- This is the wetted inner part of a bottle's flip lid: it closes the neck and is drunk from. Heights are from its deck's top face.
- Bottle: rim at −4, 54 to 57.6 mm across. Right-hand thread, 4 mm pitch, 60 mm crest, 1 mm wide there with 28° flanks; centre climbs from −15 to −7 in two turns.
- Gasket: 50.1 mm bore, 2.5 thick, to be squeezed to 2.0.
- Outer collar: seat at −2, bore 64.1; recess above it 68.3 mm, with a flat 33.05 in front. Slots 4.3 wide at each side, 66.8 mm across their floors; their guides end at −17.5. Must push out by hand.
- Cover, shut: inner wall at radius 33.2, not to be pushed back in front. Seal lip, 24 mm across, at 18.5, centred 5 in front, to be bent 0.8; inside it a 15.6 mm hub dips into the spout, down to 15.3. Vent plug, 5.6 mm across, at 10.3, 14 behind, to be squeezed 0.7.
- Drinking bore at least 15 mm. Cheap tooling, 100,000 a year; food contact, 70 °C.

To avoid an unscrewing core, the thread is stripped off. That asks for a flexible material and a round wall that can swell, so this is a plain round moulding in PP. Its ridge is up to 1 mm high on a radius of about 30, a stretch of 3.3%. Two jaws form the sleeve's outside and open first to leave it free.

The sleeve is 63.8 mm outside with a wall of about 1.7. The 2 mm deck has a flat in front, which lets it enter the collar one way only, and a notch behind, 4 mm wide and 0.6 mm deep, that keeps the gate's vestige off the collar. Turned about, the round edge beside the notch overlaps the collar's flat by 0.9 mm, or 0.7 mm once the sleeve's play is taken up. A flat of the same depth behind would overlap it by only 0.35 mm, or 0.2 mm after the play, and the cap could be forced in backwards. Keys 4 mm wide take the torque. Ramped barbs click under the guides and let go when pushed.

The spout rises 19.3 mm and narrows to an 18.8 mm bore. The vent stands 11 mm high with a 2 mm hole at its top. A ring under the deck, 51.2 mm across, carries the gasket. A lug in front stands 0.3 mm inside the cover's wall.

The part in FreeCAD (millimetres):

```python
"""Spout cap. Here z = 0 lies 22 mm below the deck's top face; the front faces -Y."""

import FreeCAD as App
import Part
from FreeCAD import Vector
from math import radians, sin, tan

WALL = 1.8
PLAY = 0.3  # between moulded pieces that pass each other
GATE_ROOM = 0.6  # for the vestige of a gate that faces another piece
BOOT_FLOOR = 2
LID_Z = 142.5
LID_H = 22
SPOUT_R, SPOUT_BASE_R, SPOUT_STEP, SPOUT_TOP = 11.2, 13.5, 35, 41.3
SPOUT_Y, DECK, DECK_R, DECK_FLAT, CAP_PLAY = -5, 2, 34, -32.9, 0.15
GATE_W = 4  # of the notch at the back of the deck, which keeps the gate's vestige off the collar
SLEEVE_OUT, SLEEVE_IN, SLEEVE_Z = 31.9, 30.2, 2
KEY_W = 4
KEY_T = 1.2
KEY_Z = 11
CLICK = 0.6
CLICK_Z = 4.5
VENT_Y, VENT_TOP, VENT_R, VENT_D = 14, 33, 2.6, 2  # behind the spout, below the lips
LUG_ARC, LUG_T, LUG_H = 25, 2.4, 3.5  # backs the cover behind its latch
CEILING = LID_H - DECK
GASKET_SEAT_R = 25.6
THREAD_R, CAP_THREAD_R, THREAD_Z = 30, 29.35, 147.5
PITCH, TURNS, CREST, FLANK = 4, 2, 1, 28
COVER_R = 35


def outline(*corners):
    """A face through the corners (u, v) or (u, v, radius)."""
    points = [Vector(c[0], 0, c[1]) for c in corners]
    edges, ends = [], []
    for n, (u, v, *radius) in enumerate(corners):
        start = end = corner = points[n]
        if radius:
            back = (points[n - 1] - corner).normalize()
            ahead = (points[(n + 1) % len(points)] - corner).normalize()
            half = back.getAngle(ahead) / 2
            start = corner + back * (radius[0] / tan(half))
            end = corner + ahead * (radius[0] / tan(half))
            middle = corner + (back + ahead).normalize() * (radius[0] / sin(half) - radius[0])
            edges.append(Part.Arc(start, middle, end).toShape())
        ends.append((start, end))
    for n in range(len(ends)):
        edges.append(Part.makeLine(ends[n - 1][1], ends[n][0]))
    return Part.Face(Part.Wire(Part.sortEdges(edges)[0]))


def turned(*corners, arc=360):
    """The solid that the corners (r, z) or (r, z, radius) sweep round the z axis."""
    return outline(*corners).revolve(Vector(0, 0, 0), Vector(0, 0, 1), arc)


def thread(root_r, crest_r, z):
    """The ridge of the neck thread, from its start at height z; both ends run out into the wall."""
    half_root, outward = CREST / 2 + abs(crest_r - root_r) * tan(radians(FLANK)), 1 if crest_r > root_r else -1
    section = outline((root_r, z - half_root), (crest_r - 0.05 * outward, z - CREST / 2), (crest_r, z + CREST / 2),
                      (root_r, z + half_root))
    path = Part.makeHelix(PITCH, PITCH, crest_r)
    path.translate(Vector(0, 0, z))
    turn = Part.Wire(path).makePipeShell([section.OuterWire], True, True)
    ridge = [turn.translated(Vector(0, 0, n * PITCH)) for n in range(TURNS)]
    axis_r = root_r - 8 * outward
    for way, rise in ((-1, 0), (1, TURNS * PITCH)):
        end = section.revolve(Vector(axis_r, 0, 0), Vector(0, 0, way * outward), 30)
        ridge.append(end.translated(Vector(0, 0, rise)))
    return ridge


def deck_outline():
    """Round, with a flat in front, so that the spout cap goes into the collar one way only, and a notch behind for the gate."""
    behind_flat = Part.makeBox(3 * DECK_R, 2 * DECK_R, DECK, Vector(-1.5 * DECK_R, DECK_FLAT, CEILING))
    # Narrow, so that the round edge beside it meets the collar's flat if the cap is turned about
    notch = Part.makeBox(GATE_W, 2 * GATE_ROOM, DECK, Vector(-GATE_W / 2, DECK_R - GATE_ROOM, CEILING))
    return Part.makeCylinder(DECK_R, DECK, Vector(0, 0, CEILING)).common(behind_flat).cut(notch)


bore_r, barb_r = SPOUT_R - WALL, SLEEVE_OUT + CAP_PLAY + CLICK
flank_to_flank = CREST + (THREAD_R - CAP_THREAD_R) * tan(radians(FLANK)) + 0.05

# A key for the screwing torque and a barb that clicks under its guides, on each side
keys = outline(
    (SLEEVE_OUT, KEY_Z - 2), (SLEEVE_OUT + KEY_T, KEY_Z), (SLEEVE_OUT + KEY_T, CEILING),
    (-SLEEVE_OUT - KEY_T, CEILING), (-SLEEVE_OUT - KEY_T, KEY_Z), (-SLEEVE_OUT, KEY_Z - 2),
)
keys.translate(Vector(0, -KEY_W / 2, 0))
cap = keys.extrude(Vector(0, KEY_W, 0))
barbs = turned(
    (0, SLEEVE_Z), (SLEEVE_OUT - 0.3, SLEEVE_Z), (barb_r, CLICK_Z - 0.6), (barb_r, CLICK_Z - 0.3), (SLEEVE_OUT, CLICK_Z + 0.35),
    (0, CLICK_Z + 0.35),
)
# A quarter turn keeps the seam out of the barbs' faces
barbs = barbs.rotated(Vector(0, 0, 0), Vector(0, 0, 1), 90).common(
    Part.makeBox(2 * DECK_R, 2 * KEY_W, LID_H, Vector(-DECK_R, -KEY_W, -LID_H / 2)))
cap = cap.fuse(barbs)

# Sleeve with its thread, deck, and the gasket's seat
cap = cap.fuse(
    turned((0, SLEEVE_Z), (SLEEVE_OUT - 0.3, SLEEVE_Z), (SLEEVE_OUT, SLEEVE_Z + 1), (SLEEVE_OUT, CEILING), (0, CEILING)))
cap = cap.cut(turned((0, SLEEVE_Z), (SLEEVE_IN + 0.2, SLEEVE_Z), (SLEEVE_IN, CEILING), (0, CEILING)))
cap = cap.multiFuse(thread(SLEEVE_IN + 0.3, CAP_THREAD_R, BOOT_FLOOR + THREAD_Z - flank_to_flank - LID_Z))
cap = cap.fuse(deck_outline())
cap = cap.fuse(
    turned((GASKET_SEAT_R, CEILING), (GASKET_SEAT_R, CEILING - 3, 0.5), (GASKET_SEAT_R - 1.2, CEILING - 3, 0.5),
           (GASKET_SEAT_R - 1.4, CEILING)))

# Spout
spout = turned(
    (0, LID_H - 1), (SPOUT_BASE_R + 2, LID_H - 1), (SPOUT_BASE_R + 2, LID_H), (SPOUT_BASE_R, LID_H, 1),
    (SPOUT_BASE_R - 0.3, SPOUT_STEP - 1.5, 4), (SPOUT_R + 0.1, SPOUT_STEP + 1.5, 4), (SPOUT_R, SPOUT_TOP, 0.7), (0, SPOUT_TOP),
)
spout_bore = turned(
    (0, CEILING), (SPOUT_BASE_R - WALL, CEILING), (SPOUT_BASE_R - WALL - 0.3, SPOUT_STEP - 2, 3),
    (bore_r + 0.1, SPOUT_STEP + 1, 5), (bore_r, SPOUT_TOP, 0.7), (bore_r + 0.9, SPOUT_TOP),
    (bore_r + 0.9, SPOUT_TOP + 1), (0, SPOUT_TOP + 1),
)
cap = cap.fuse(spout.translated(Vector(0, SPOUT_Y, 0))).cut(spout_bore.translated(Vector(0, SPOUT_Y, 0)))

# Vent, which lets air in while the lips close the spout
vent = turned((0, LID_H), (VENT_R + 0.5, LID_H), (VENT_R, VENT_TOP, 0.8), (0, VENT_TOP))
vent_bore = turned((0, CEILING), (VENT_D / 2 + 0.5, CEILING), (VENT_D / 2, VENT_TOP), (0, VENT_TOP))
cap = cap.fuse(vent.translated(Vector(0, VENT_Y, 0))).cut(vent_bore.translated(Vector(0, VENT_Y, 0)))
cap = cap.removeSplitter()

# Lug inside the cover's rim, so that the cover cannot be pushed back off its latch
r = COVER_R - WALL - PLAY
lug = turned(
    (r, LID_H), (r - 0.1, LID_H + 2), (r - 1, LID_H + LUG_H), (r - LUG_T + 0.2, LID_H + LUG_H), (r - LUG_T, LID_H),
    arc=LUG_ARC,
)
cap = cap.fuse(lug.rotated(Vector(0, 0, 0), Vector(0, 0, 1), -90 - LUG_ARC / 2))

result = cap
Part.show(result)
```
